Closing the underside of a 110 g quadcopter, this piece also carries its battery, a camera and the rear arms' lower pivots. Datum: craft's middle, y to the tail, floor at z 0, mm. It meets the frame at z 17.3, where 3.6 bosses for 1.7 screws come down to z 16.5 at (±6.6, -36.5) and (±20.5, 51.3). The 24 g battery, 28 wide, slides in from the tail with its underside at z 17.35; its latch has an 18 wide barb, 0.9 deep, with its rear face at y 50.75, and a fingertip must reach the latch's end at y 61. Rear arms, 10.4 wide, fold forward to 1.3° outward of the y axis and turn out and back through 130° at (±27, 41.8), on a 5.2 bore with its underside at z 6.5, and need a stop at each end. Lift bends each hinge with 28 N·mm. A camera 8 × 8 × 3.4, with a 5 mm barrel 1.6 long, looks down at (0, 24). A warm 22 × 53 video board lies above it from y -25 to 28, with its Wi-Fi at (0, 4.6) and holes for 1.4 screws at (±8.3, -15) and (±8.3, 19). A tilting camera's 4 × 1 O-rings sit at x ±7.8, y -50, z 17.3; its housing is 14 wide, and its flex, 6 wide, comes in through the front wall. We need 300,000 a year.

Many seats in one thin tub, at this volume, make it an ABS injection moulding. Its skin is 0.9 mm thick and its underside stays 4.9 mm above the floor.

Two rails, 0.9 mm thick with inner faces at x ±11.4, carry the battery. At y 52 the floor and back wall give way to a scoop 21.6 mm wide. This admits a fingertip, and the scoop's front wall is what the latch's barb catches, with 0.35 mm to spare.

Each rear arm turns on a hollow 5.0 mm peg with a pad of 5.1 mm radius, which takes its share of the hinge's bending. Jambs 1.5 mm thick stop the arm at both ends.

The downward camera sits in an 8.2 mm square pocket, its lens sunk 0.4 mm so that it doesn't touch the ground first. Four bosses hold the video board just above the camera's back. Five slots of 12 × 1.4 mm let its heat out.

The part in CadQuery (millimetres):

```python
"""Belly cover."""

import cadquery as cq
from math import cos, radians, sin, tan

WALL = 1.0
THIN = 0.9  # skin, rails and tower walls
DRAFT = 1.0
RIB_DRAFT = 0.6
PLAY = 0.3  # between mouldings that pass each other
BELLY = 4.9
KEEL_SEAM = 17.3  # belly cover to frame
NOSE_W = 9.4
BAY = -43.4  # back wall of the camera bay
KEEL_W = 15.5
KEEL = [(NOSE_W, -57.5), (NOSE_W, BAY), (KEEL_W, -32), (KEEL_W, 55.5)]
HIP_FRONT, HIP_BACK = 34.5, 55.0
HIP = [(30, HIP_FRONT), (33.3, 38.5), (33.3, 46), (25, HIP_BACK)]  # the ear that carries a rear arm
CHEEK = 2.1
BELLY_SCREWS = [(6.6, -36.5), (-6.6, -36.5), (20.5, 51.3), (-20.5, 51.3)]
RAIL_X = 11.4  # inner faces of the two rails that the battery slides on
SCOOP_W, SCOOP_Y = 21.6, 52.0  # room for a fingertip under the battery's latch
SMALL_PILOT = 1.1
BODY_CLEAR = 2.0
BOSS_D = 3.6
DRIVER_D = 4.1  # counterbores take a PH0 blade
TOWER_PLATE = 1.1
TOWER_SOCKET = 0.8
BELLY_SEAT = KEEL_SEAM - TOWER_SOCKET - TOWER_PLATE
REAR_HINGE = (27.0, 41.8, 6.5)
REAR_FOLDED = -88.7
REAR_SWING = 130
ARM_W = 10.4
PEG_D = 5.0  # lower pivot
JAMB_T = 1.5
REAR_JAMB = (4.9, 8.5)
THRUST_R = 5.1
TILT_AT = (0, -50, KEEL_SEAM)
STUB_D = 4.0
RING_CORD, RING_AT, RING_SEAT = 1.0, 7.8, 5.65  # O-rings 4 x 1 on the stubs, squeezed 17%, keep the tilt set
SENSOR_W, SENSOR_T, BARREL_D, BARREL_L = 8.0, 3.4, 5.0, 1.6
FLEX_NECK = 6  # a camera's flex widens to its socket's 10.5 only for its last 5
DOWN_CAMERA_Y, LENS_SUNK = 24, 0.4
DOWN_CAMERA_BACK = BELLY + LENS_SUNK + BARREL_L + SENSOR_T
VIDEO_Z = DOWN_CAMERA_BACK + 0.1
VIDEO_SCREWS = [(8.3, -15), (-8.3, -15), (8.3, 19), (-8.3, 19)]
WIFI_Y = 4.6
PACK_ENDS = (-4.5, 61.5)
PACK_LEAD_IN = 1.5


def polar(at, radius, angle):
    return (at[0] + radius * cos(radians(angle)), at[1] + radius * sin(radians(angle)))


def both_sides(half):
    """The whole plan of a half plan, anticlockwise."""
    return [*half, *[(-x, y) for x, y in half[::-1] if x]]


def inset(points, by):
    """An anticlockwise polygon with its edges moved inward, all alike or each by its own amount."""
    count, moved = len(points), []
    by = by if isinstance(by, list) else [by] * count
    normals = [cq.Vector(a[1] - b[1], b[0] - a[0], 0).normalized() for a, b in zip(points, [*points[1:], points[0]])]
    for k, (x, y) in enumerate(points):
        m, n = normals[k - 1], normals[k]
        cross = m.x * n.y - m.y * n.x
        moved.append((x + (by[k - 1] * n.y - by[k] * m.y) / cross, y + (by[k] * m.x - by[k - 1] * n.x) / cross))
    return moved


def stack(*levels):
    """A faceted solid through polygons, each given as (points, z)."""
    wires = [cq.Wire.makePolygon([cq.Vector(x, y, z) for x, y in points], close=True) for points, z in levels]
    return cq.Workplane(obj=cq.Solid.makeLoft(wires, True))


def slab(points, root, tip, draft=DRAFT):
    """A polygon at the level root that narrows toward the level tip."""
    return stack((points, root), (inset(points, abs(tip - root) * tan(radians(draft))), tip))


def rib(x0, x1, y0, y1, root, tip, draft=RIB_DRAFT):
    """A block with these sizes at its tip, which widens toward its root."""
    (x0, x1), (y0, y1) = sorted((x0, x1)), sorted((y0, y1))
    return slab([(x0, y0), (x1, y0), (x1, y1), (x0, y1)], tip, root, -draft)


def post(at, d, root, tip, draft=RIB_DRAFT):
    """A round post or core pin of diameter d at its tip, which widens toward its root."""
    base, axis, height = cq.Vector(at[0], at[1], root), cq.Vector(0, 0, tip - root), abs(tip - root)
    if draft:
        solid = cq.Solid.makeCone(d / 2 + height * tan(radians(draft)), d / 2, height, base, axis)
    else:
        solid = cq.Solid.makeCylinder(d / 2, height, base, axis)
    return cq.Workplane(obj=solid)


def left_and_right(shape):
    return shape.union(shape.mirror("YZ"))


def sweep_room(hinge, folded, swing, root, tip):
    """The sector that an arm passes through, between two levels."""
    first, last = sorted((folded, folded + swing))
    middle, side = (first + last) / 2, ARM_W / 2 + PLAY
    apex = polar(hinge, -side / sin(radians(abs(swing) / 2)), middle)
    return slab([apex, polar(apex, 24, first), polar(apex, 34, middle), polar(apex, 24, last)], tip, root, -DRAFT)


def jambs(hinge, folded, swing, along, level, end, draft=RIB_DRAFT, thick=JAMB_T):
    """The two plates that an arm's sides meet, folded and open"""
    turn, face = 1 if swing > 0 else -1, ARM_W / 2 + 0.01
    shut, opened = [
        rib(*along, side * face, side * (face + thick), end, level, -draft)
        .rotate((0, 0, 0), (0, 0, 1), angle)
        .translate((hinge[0], hinge[1], 0))
        for angle, side in ((folded, -turn), (folded + swing, turn))
    ]
    return shut.union(opened)


def pivot_peg(hinge, floor):
    """The lower bearing of a hinge: a thrust pad and a hollow peg"""
    pad, top, r = hinge[2] - 0.1, hinge[2] + 1.9, PEG_D / 2
    return (
        cq.Workplane("XZ")
        .polyline([(r - WALL, floor), (THRUST_R, floor), (THRUST_R, pad), (r, pad), (r, top - 0.3), (r - 0.3, top), (r - WALL, top)])
        .close()
        .revolve(360, (0, 0, 0), (0, 1, 0))
        .translate((hinge[0], hinge[1], 0))
    )


def tower(at, floor, seat):
    """A screw's hollow tower, and what is cored out of it: counterbore, hole and a socket for the boss above"""
    top = seat + TOWER_PLATE + TOWER_SOCKET
    cores = [post(at, DRIVER_D, floor - 1, seat), post(at, BODY_CLEAR, seat, top, 0), post(at, BOSS_D + 0.2, top, top - TOWER_SOCKET, 0)]
    return post(at, DRIVER_D + 2 * THIN, floor, top), cores


def stub_seats():
    """The seats of the camera's O-rings, and the holes for its stubs in the lips outside them"""
    lip = RING_AT + RING_CORD / 2 + 0.1
    across = cq.Workplane("YZ", origin=TILT_AT)
    holes = across.circle((STUB_D + PLAY) / 2).extrude(NOSE_W + 1, both=True)
    return across.circle(RING_SEAT / 2).extrude(lip, both=True).union(holes)


def belly_skin(depth=0.0):
    """The belly cover's tub as a solid, or what lies so deep under its skin"""
    rim = both_sides([KEEL[1], KEEL[2], (KEEL_W, HIP_FRONT), *HIP])
    bevel = [2.2, 3.0, 0.1, 0.1, 0.1, 0.1]
    knee = inset(rim, [0.2] * (len(rim) - 1) + [0.1])
    bottom = inset(knee, [*bevel, 0.1, *bevel[::-1], 1.5])
    lean = [depth * (1 + b / 25) for b in (*bevel, 0, *bevel[::-1], 1.5)]
    tub = stack((inset(bottom, [2 * depth - d for d in lean]), BELLY + depth), (inset(knee, lean), BELLY + 3.2 + depth / 4), (inset(rim, depth), KEEL_SEAM))
    return tub.cut(rib(-SCOOP_W / 2 - depth, SCOOP_W / 2 + depth, SCOOP_Y - depth, HIP_BACK + 1, BELLY, KEEL_SEAM))


def flex_notch(root=KEEL_SEAM + 1, tip=KEEL_SEAM - 5.5):
    return rib(-FLEX_NECK / 2 - 1, FLEX_NECK / 2 + 1, BAY - 1, BAY + 2, root, tip)


def rear_sweeps():
    return left_and_right(sweep_room(REAR_HINGE, REAR_FOLDED, REAR_SWING, KEEL_SEAM + 1, BELLY + THIN))


def make_belly_cover():
    floor = BELLY + THIN
    towers = [tower(at, BELLY, BELLY_SEAT) for at in BELLY_SCREWS]

    fittings = left_and_right(rib(RAIL_X, RAIL_X + THIN, PACK_ENDS[0] + PACK_LEAD_IN, HIP_BACK, BELLY, KEEL_SEAM))
    for body, _ in towers:
        fittings = fittings.union(body)
    fittings = fittings.union(left_and_right(jambs(REAR_HINGE, REAR_FOLDED, REAR_SWING, REAR_JAMB, floor, KEEL_SEAM)))
    fittings = fittings.intersect(belly_skin(THIN / 2))

    belly = belly_skin().cut(belly_skin(THIN)).cut(rear_sweeps()).union(fittings)
    for _, cores in towers:
        for core in cores:
            belly = belly.cut(core)
    belly = belly.union(left_and_right(pivot_peg(REAR_HINGE, floor)))

    # cheeks with the lower halves of the camera's seats
    cheek = [(NOSE_W - CHEEK, TILT_AT[1] - 5.5), (NOSE_W, TILT_AT[1] - 5.5), (NOSE_W, BAY + 0.6), (NOSE_W - CHEEK, BAY + 0.6)]
    belly = belly.union(left_and_right(stack((cheek, KEEL_SEAM), (inset(cheek, [3, 0.15, 0, 0.1]), KEEL_SEAM - 5.5))))
    belly = belly.cut(flex_notch()).cut(stub_seats())

    # video board's bosses, lower camera's pocket, seat and window, cooling slots
    for at in VIDEO_SCREWS:
        belly = belly.union(post(at, 3.2, floor, VIDEO_Z)).cut(post(at, SMALL_PILOT, VIDEO_Z, floor, 0))
    pocket = (
        cq.Workplane("XY", origin=(0, DOWN_CAMERA_Y, floor))
        .rect(SENSOR_W + 0.2 + 2 * THIN, SENSOR_W + 0.2 + 2 * THIN)
        .rect(SENSOR_W + 0.2, SENSOR_W + 0.2)
        .extrude(2.8)
    )
    slots = (
        cq.Workplane("XY", origin=(0, WIFI_Y, BELLY))
        .rarray(1, 3.4, 1, 5)
        .slot2D(12, 1.4)
        .extrude(THIN)
    )
    return (
        belly.union(pocket)
        .union(post((0, DOWN_CAMERA_Y), SENSOR_W + 0.6, floor, DOWN_CAMERA_BACK - SENSOR_T, 0))
        .cut(post((0, DOWN_CAMERA_Y), BARREL_D + 0.3, BELLY, DOWN_CAMERA_BACK, 0))
        .cut(slots)
    )


result = make_belly_cover()
```
